We need the piece that ends an actuator's swing, 90° either way from the middle. It turns with the shaft and lands on one of two fixed screws.

Datum: shaft axis, at mid-swing. The M8 screws point down from above, 18 mm to either side, with flat tips 6.8 mm across, 6.5 mm above the axis. Air presses the cam on them with 6.8 N m, thousands of times a day.

The shaft has 17 teeth, module 1, 20°, thinned by 0.08 mm and ground to 17.012 mm, with 14.5 mm roots and hob fillets. At mid-swing one of its tooth gaps points straight up. In front, the teeth rise to 19 mm through a 45° bevel, against which the cam seats. From there to the bearing's washer is 11 mm, which the cam must fill. The screws' axes lie 5.15 mm in front of the washer. The housing leaves a 23.5 mm radius. The fitter looks from the washer's side and must find the right tooth. Yearly quantity 1,500.

The screw meets the cam with 6.8 N m / 18 mm = 380 N, so wear at the contact decides. The cam is milled from 42CrMo4 flat bar, and its lobe is induction hardened.

One lobe, pointing down at mid-swing, serves both ends. It is 13 mm wide, so after 90° its flank lies 6.5 mm above the axis, flat on the screw's tip. The flat runs from 13.7 to 21.5 mm to the side of the axis and covers the whole tip, which spans 14.6 to 21.4 mm. The lobe ends at 22.5 mm, 1 mm short of the housing.

The spline is broached through. Its 15.7 mm bore clears the hob's fillets, the tips are free by 0.15 mm, and the flanks bear, with 0.03 mm of play on each. The 27 mm body leaves nearly 5 mm of wall round it.

A 45° countersink seats on the bevelled teeth. A drilled mark on the rear face, opposite the lobe, shows the fitter the right tooth.

The model, in build123d:

```python
"""Stop cam. Its countersink seats on the chamfered ends of the gear's teeth.

The origin is on the shaft's axis, in the cam's front face. Up at mid-swing is +x, and z runs back to the bearing's washer.
"""

from math import acos, cos, pi, radians, sin, tan
from build123d import *

MODULE, TEETH = 1, 17
PRESSURE_ANGLE, BACKLASH = 20, 0.08  # off each member's teeth
PITCH_R, TOOTH_PITCH = MODULE * TEETH / 2, pi * MODULE
TIP_R = PITCH_R + MODULE
LEAD_IN = 0.4
BEARING_BORE = 17
MARK_D = 2
MARK_DEPTH = 0.6
CAM_MARK_X = 11
JOURNAL_D = BEARING_BORE + 0.012  # m5
SPLINE_BORE = 15.7
SPLINE_PLAY, FLANK_PLAY = 0.15, 0.03  # the spline is free at its tips and bears on its flanks
CAM_D, CAM_T, LOBE_R, LOBE_W, LOBE_ROOT_R = 27, 11, 22.5, 13, 3.5
DOWN = (Align.CENTER, Align.CENTER, Align.MAX)


def polar(r, angle):
    return r * cos(angle), r * sin(angle)


def on_face(normal, *points):
    """Places on a face, each with its z along the face's outward normal."""
    return Locations(*[Plane(origin=point, z_dir=normal).location for point in points])


def sink(d, depth):
    """A flat-bottomed hole at each current place."""
    Cylinder(d / 2, depth, align=DOWN, mode=Mode.SUBTRACT)


def lead_in(d, depth=LEAD_IN, angle=45):
    """A chamfer on the mouth of the hole at each current place."""
    Cone(d / 2, d / 2 + depth * tan(radians(angle)), depth, align=DOWN, mode=Mode.SUBTRACT)


def flank(r, play=0):
    """Half the angle that a pinion tooth takes up at radius r; radial below the base circle."""
    alpha = radians(PRESSURE_ANGLE)
    at = acos(min(PITCH_R * cos(alpha) / r, 1))
    return (TOOTH_PITCH / 2 - BACKLASH + 2 * play) / (2 * PITCH_R) + tan(alpha) - alpha - tan(at) + at


def flank_radii(inner, outer):
    base = PITCH_R * cos(radians(PRESSURE_ANGLE))
    return inner, base, (base + outer) / 2, outer


def toothed(inner, outer, play=0):
    """The pinion's section between two radii, with a gap on the x axis."""
    upper = [polar(r, flank(r, play)) for r in flank_radii(inner - 0.5, outer)]
    lower = [(x, -y) for x, y in upper]
    with BuildSketch(mode=Mode.PRIVATE) as tooth:
        with BuildLine():
            Polyline(lower[1], lower[0], upper[0], upper[1])
            ThreePointArc(*upper[1:])
            ThreePointArc(upper[3], (outer, 0), lower[3])
            ThreePointArc(*lower[:0:-1])
        make_face()
    with BuildSketch(mode=Mode.PRIVATE) as section:
        Circle(inner)
        with PolarLocations(0, TEETH, start_angle=180 / TEETH):
            add(tooth.sketch)
    return section.sketch


def spline_hole():
    return toothed(SPLINE_BORE / 2, JOURNAL_D / 2 + SPLINE_PLAY, FLANK_PLAY)


def cam_outline():
    with BuildSketch(mode=Mode.PRIVATE) as outline:
        Rectangle(2 * LOBE_R, LOBE_W, align=(Align.MAX, Align.CENTER))
        Circle(LOBE_R, mode=Mode.INTERSECT)
        Circle(CAM_D / 2)
        fillet(outline.vertices().filter_by_position(Axis.X, -CAM_D / 2, -1), LOBE_ROOT_R)
    return outline.sketch


with BuildPart() as cam:
    extrude(cam_outline(), CAM_T, dir=(0, 0, 1))
    extrude(spline_hole(), CAM_T, dir=(0, 0, 1), mode=Mode.SUBTRACT)
    with on_face((0, 0, -1), (0, 0, 0)):
        lead_in(0, TIP_R)
    with Locations((CAM_MARK_X, 0, CAM_T)):
        sink(MARK_D, MARK_DEPTH)

result = cam.part
```
